The front of a hospital robot's torso hides wiring and a circuit board, and carries the loudspeaker. 100 a year; tooling must be cheap. Wiped daily; flame class V0.

Heights are from the floor, y is backward from the robot's axis.
- Below it a waist, top at 728 with its edge rounded R6: half width 170, front at y -138, front corners R85. Above it a shoulder cap from 1118: half width 180, same front.
- A back cover meets it at y -10.
- Brackets inside each flank: M4 at y -20, heights 793 and 1053.
- Loudspeaker, 0.65 kg, behind the front at height 972: opening 132 mm, four 3.5 mm tapping screws from behind on radius 74, at 0, 90, 180 and 270 degrees. A flat trim ring, 162 mm across, covers it outside, and the screws bite in it.
- Volume control at x -65, height 1063, 8 mm thread.
- Wiring reaches forward to y -111.

A shell this size at 100 a year is pressure-formed from flame-retardant ABS and then routed: one simple tool, no mould. The wall is 3 mm, stiff enough for the loudspeaker with the corners' help.

The shell is 128 mm deep and runs straight from the waist's plan to the shoulder's. Its front stays upright and flat over at least 166 mm, so the 162 mm trim ring lies on it without a gap.

Forming needs draft toward the open back. Flanks that were widest right at the seam would have none there. I put their widest place 45 mm beyond the seam, on the 2,000 mm flank radius, which leaves 1.3 degrees at the edge.

A gap of 0.5 mm is shared with the back cover, and another is left under the shoulder cap. At the waist I take none off: the shell's lower edge stands over the waist's rounded edge, which falls away under it. The four flank holes are 4.5 mm, 10 mm from the seam, and hold the edge where it would otherwise spread. Wiring has 24 mm to the inner face.

CAD program (CadQuery, mm):

```python
"""Chest cover."""

import math
import cadquery as cq

WALL = 3
WAIST_PLAN = (-138, 85, 170, -10, 2000, 85, 88)
SHOULDER_PLAN = (-138, 85, 180, -10, 2000, 70, 180)
WAIST_Z = 728
SHOULDER_Z = 1118
TORSO_DRAFT = 1.3
SEAM_GAP = 0.5
CHEST_Y, SPLIT_Y = WAIST_PLAN[0], WAIST_PLAN[3]
SPEAKER_Z = 972
SPEAKER_HOLE = 132
SPEAKER_SCREWS = 74
KNOB_AT = (-65, 1063)
BRACE_Z = 923
BRACE_SCREWS = (-2 * SPLIT_Y, 260)
CLEAR = {4: 4.5, 8: 8.5}


def tan(degrees):
    return math.tan(math.radians(degrees))


def polar(r, degrees, centre=(0, 0)):
    return centre[0] + r * math.cos(math.radians(degrees)), centre[1] + r * math.sin(math.radians(degrees))


def inset(plan, d):
    return tuple(v + d * k for v, k in zip(plan, (1, -1, -1, 0, -1, -1, -1)))


def plan_arcs(plan):
    """The right half of a plan as three tangent arcs: (centre, radius, first angle, last angle)."""
    front, front_r, half, widest, bow, back_r, back = plan
    centre = (half - bow, widest)
    a = math.degrees(math.asin((front + front_r - widest) / (bow - front_r)))
    b = math.degrees(math.asin((back - back_r - widest) / (bow - back_r)))
    return [(polar(bow - front_r, a, centre), front_r, -90, a), (centre, bow, a, b), (polar(bow - back_r, b, centre), back_r, b, 90)]


def plan_wire(plan, z=0):
    arcs = [[polar(r, t, c) for t in (a, (a + b) / 2, b)] for c, r, a, b in plan_arcs(plan)]
    other = [[(-x, y) for x, y in arc[::-1]] for arc in arcs[::-1]]
    outline = cq.Workplane("XY", origin=(0, 0, z)).moveTo(*other[2][2])
    for half in (arcs, other):
        outline = outline.lineTo(*half[0][0])
        for _, middle, end in half:
            outline = outline.threePointArc(middle, end)
    return outline.close().val()


def between(rows, z):
    """The plan at height z of a wall that runs straight through two rows (plan, z)."""
    (low, z0), (high, z1) = rows
    return tuple(a + (b - a) * (z - z0) / (z1 - z0) for a, b in zip(low, high))


TORSO = ((WAIST_PLAN, WAIST_Z), (SHOULDER_PLAN, SHOULDER_Z))
TORSO_LEAN = [math.degrees(math.atan2(WAIST_PLAN[k] - SHOULDER_PLAN[k], SHOULDER_Z - WAIST_Z)) for k in (2, 6)]  # sides, back


def torso_body(wall, past=0):
    """The torso, inset by wall and longer by past at both ends, with the draft of the chest."""
    shift = WAIST_PLAN[4] * tan(TORSO_DRAFT)  # moves the flank's widest place past the seam, for draft
    wires = []
    for z in (WAIST_Z - past, SHOULDER_Z - SEAM_GAP + past):
        front, front_r, half, _, bow, back_r, back = inset(between(TORSO, z), wall)
        half += shift * tan(TORSO_DRAFT / 2)
        back -= wall * (math.hypot(1, tan(TORSO_LEAN[1])) - 1)
        wires.append(plan_wire((front, front_r, half, SPLIT_Y + shift, bow, back_r, back), z))
    return cq.Workplane(obj=cq.Solid.makeLoft(wires, True))


# everything behind the seam
behind = (
    cq.Workplane("XY", origin=(0, SPLIT_Y - SEAM_GAP / 2, WAIST_Z - 20))
    .box(500, 300, 500, centered=(True, False, False))
)
cover = torso_body(0).cut(behind).cut(torso_body(WALL, 10))

# speaker, its screws and the knob
speaker = (
    cq.Workplane("XZ", origin=(0, CHEST_Y - 1, SPEAKER_Z))
    .circle(SPEAKER_HOLE / 2)
    .extrude(-(WALL + 2))
)
speaker_screws = (
    cq.Workplane("XZ", origin=(0, CHEST_Y - 1, SPEAKER_Z))
    .polarArray(SPEAKER_SCREWS, 0, 360, 4)
    .circle(CLEAR[4] / 2)
    .extrude(-(WALL + 2))
)
knob = (
    cq.Workplane("XZ", origin=(0, CHEST_Y - 1, 0))
    .center(*KNOB_AT)
    .circle(CLEAR[8] / 2)
    .extrude(-(WALL + 2))
)
cover = cover.cut(speaker).cut(speaker_screws).cut(knob)

# screws in the flanks, square to the leaning wall
lean = math.radians(TORSO_LEAN[0])
flank = cq.Plane(
    origin=(between(TORSO, BRACE_Z)[2], SPLIT_Y, BRACE_Z),
    xDir=(0, 1, 0),
    normal=(math.cos(lean), 0, math.sin(lean)),
)
flank_screws = (
    cq.Workplane(flank)
    .workplane(offset=1 - 0.15)
    .pushPoints([(-BRACE_SCREWS[0] / 2, y * BRACE_SCREWS[1] / 2) for y in (-1, 1)])
    .circle(CLEAR[4] / 2)
    .extrude(-(WALL + 2))
)
result = cover.cut(flank_screws).cut(flank_screws.mirror("YZ"))
```
